- Holds a small motor square to a rotor shaft, so that pinion and crown gear mesh without adjustment.
- Datum: rotor axis at the arm's top face; z up, motor toward -x.
- Motor: 8.5 x 20 mm, axis z = -6.1, front face x = -10.6. It enters from -x with its pinion on, 3.85 across.
- Shaft bushes: 4.0 mm outside, 2.5 long, at z = -7.3 to -4.8 and -0.2 to 2.3.
- Crown gear: radius 8.6, tooth tips at z = -7.4.
- Arm: inner radius 10.6 at the rotor, inner width 11.5 at x = -13.6 and 9.2 further in. Roof at z = -1.0, dipping to -3.0 round a 6.0 mm hole on the rotor axis. Cover at z = -8.2, with a hollow 17.8 across on the rotor axis for the gear, and one round the motor's axis, 10.3 across from x = -12.9 outward and 8.6 across behind that. The arm's end stop stands at x = -30.8, 0.2 behind the motor.
- Loads: 0.67 N of lift on the lower bush, 1.1 N at the teeth, knocks from crashes.
- 400,000 a year, assembled by hand presses.

Gear alignment comes first, so the motor's seat and both bush seats belong to one piece, and the tool fixes their distance. I mould it in acetal, which is stable and springy enough for press fits. A side slide forms the motor's seat.

The seats are 8.42 mm for the motor and 3.96 mm for the bushes, about 1% under size. Between the bushes the bore narrows to about 3 mm, which gives each a shoulder; the lower shoulder takes the lift.

A drum of 9.8 mm radius with 0.85 mm walls surrounds the gear's teeth and stands on the cover, while its top plate meets the roof at z = -3.0. So the arm traps it without screws. The upper bush's tube passes through the roof's hole.

The motor is gripped over only 2.2 mm, so two rails run along its top to x = -24 and, with the cover's 8.6 mm hollow under it, keep it in line. A 4.2 mm hole lets the 3.85 mm pinion through. Its lowest point is at z = -8.2, level with the drum's foot, so a closed wall under it would thin to nothing and wouldn't mould cleanly. A slot 3 mm wide therefore opens the hole down to the foot, from x = -9.7 to the drum's inside, and the wall is 0.6 mm high where it ends at the slot.

The part in OpenSCAD (millimetres):

```openscad
// Motor carrier.
// Holds the motor square to the rotor shaft's bushes. Each bush is shut in between its
// shoulder and the rotor, the motor by the arm's end stop.

$fn = 96;

PIN_DRAFT = 0.6;
ARM_H = 9.2;
ARM_WALL = 1.0;
DISH_DEPTH = 2.0;
MOTOR_D = 8.5;
MOTOR_X = -10.6;
MOTOR_Z = -6.1;
BUSH_D = 4;
BUSH_L = 2.5;
BUSH_Z = [-7.3, -0.2];
BUSH_PRESS = 0.04;
MOTOR_PRESS = 0.08;
TUBE_D = 5.8;
CARRIER_R = 9.8;
CARRIER_WALL = 0.85;
SEAT_L = 2.2;
RAIL_END = -24;
RAIL_FOOT = -3.9;
PLAY = 0.1;

top = -DISH_DEPTH - ARM_WALL;
foot = -ARM_H + ARM_WALL;
ring_d = MOTOR_D + 1.6;
pinion_end = -CARRIER_R + CARRIER_WALL + 0.5;
eps = 0.1;

// A box between three pairs of limits, low before high.
module block(x, y, z) {
    translate([x[0], y[0], z[0]])
        cube([x[1] - x[0], y[1] - y[0], z[1] - z[0]]);
}

// An upright round of diameter d at z0, which narrows toward both ends by its draft.
module pin(z0, low, high, d) {
    rotate_extrude()
        polygon([
            [0, low],
            [d / 2 - (z0 - low) * tan(PIN_DRAFT), low],
            [d / 2, z0],
            [d / 2 - (high - z0) * tan(PIN_DRAFT), high],
            [0, high]
        ]);
}

// A round along the motor's axis, from x = a to x = b.
module rod(a, b, d) {
    translate([b, 0, MOTOR_Z])
        rotate([0, -90, 0])
            cylinder(h = b - a, d = d);
}

// The carrier's bore for the motor, which opens out along the rails, and the hole that the pinion passes.
module motor_seat() {
    ring_end = MOTOR_X - SEAT_L;
    r = (MOTOR_D - MOTOR_PRESS) / 2;
    far = RAIL_END - 1;
    translate([0, 0, MOTOR_Z])
        rotate([0, 90, 0])
            rotate_extrude()
                polygon([
                    [0, far],
                    [r + (ring_end - far) * tan(PIN_DRAFT), far],
                    [r, ring_end],
                    [r, MOTOR_X],
                    [2.1, MOTOR_X],
                    [2.1, pinion_end],
                    [0, pinion_end]
                ]);
}

// The seats of both bushes, with their lead-ins, and the shaft's hole between them.
module bush_seats() {
    seat = (BUSH_D - BUSH_PRESS) / 2;
    mouth = BUSH_D / 2 + 0.3;
    low = BUSH_Z[0];
    high = BUSH_Z[1];
    rotate_extrude()
        polygon([
            [0, low], [mouth, low], [seat, low + 0.4], [seat, low + BUSH_L],
            [1.55, low + BUSH_L], [1.5, top], [1.55, high], [seat, high],
            [seat, high + BUSH_L - 0.4], [mouth, high + BUSH_L], [0, high + BUSH_L]
        ]);
}

// The drum, the motor's ring and the rails.
module body() {
    pin(MOTOR_Z, foot, top, 2 * CARRIER_R);
    rod(MOTOR_X - SEAT_L, MOTOR_X + 0.9, ring_d);
    intersection() {
        rod(MOTOR_X, -7, ring_d);
        block([-12, 0], [-4.5, 4.5], [foot, top]);
    }
    for (s = [1, -1])
        translate([RAIL_END, s * 3.3 - 1.1, RAIL_FOOT])
            cube([MOTOR_X - RAIL_END, 2.2, -RAIL_FOOT - ARM_WALL - 0.08]);
}

// The drum's hollow, open at the foot.
module hollow() {
    r = CARRIER_R - CARRIER_WALL;
    h = top - CARRIER_WALL - (foot - eps);
    translate([0, 0, foot - eps])
        cylinder(h = h, r1 = r, r2 = r - h * tan(PIN_DRAFT));
}

module carrier() {
    difference() {
        union() {
            difference() {
                body();
                hollow();
            }
            pin(top - CARRIER_WALL / 2, BUSH_Z[0] + PLAY, BUSH_Z[1] + BUSH_L - PLAY, TUBE_D + 0.1);
        }
        motor_seat();
        // A slot opens the pinion's hole down to the foot, where the drum's wall would thin to nothing
        block([MOTOR_X + 0.9, pinion_end], [-1.5, 1.5], [foot - eps, MOTOR_Z]);
        bush_seats();
    }
}

carrier();
```
